At the foot of a portal's leaning leg, this part stiffens the corner between the leg's outer face and the foot plate. Take that corner as datum: the plate runs level outward for another 106 mm, and the leg, a 200 mm square tube, rises away from the part at 15.5° from upright. M20 bolts hold the plate 140 mm to either side of the leg's middle, the outer pair 66 mm out from the corner; the leg brings down up to 24 kN and about 1 kN m along the rails in a hard stop, and the shop needs 80 a year.

The outer bolts lie 66 mm beyond the tube, and without a rib only the plate would carry load out to them. One upright web on the leg's middle does this, far from the bolts at 140 mm to each side.

It is laser-cut from 12 mm S235, which gives the leaning edge its exact angle without a mitre cut. The foot is 95 mm long: past the bolt line, yet 11 mm short of the plate's edge, so the weld can run round its end.

It climbs 225 mm up the leg. If it took the whole 1 kN m alone, its shorter edge, the 95 mm foot, would see the most: 10⁶ / (12 × 95² / 6) = 55 MPa, against the 235 MPa at which S235 yields. The outer end is 50 mm high and the top 15 mm wide, so neither weld ends on a feather edge.

CAD program (OpenSCAD, mm):

```openscad
// Toe gusset, drawn lying flat: from the corner of leg and foot plate, X runs outward along the plate and Y points up.

$fn = 96;

GUSSET_T = 12;
LEAN = 15.5;
GUSSET_H = 225;

// A plate of any straight-sided outline.
module cut_plate(t, corners) {
    linear_extrude(height = t, center = true)
        polygon(corners);
}

width = 95;
lean = -LEAN;

top = GUSSET_H * tan(lean);

cut_plate(GUSSET_T, [[0, 0], [width, 0], [width, 50], [top + 15, GUSSET_H], [top, GUSSET_H]]);
```
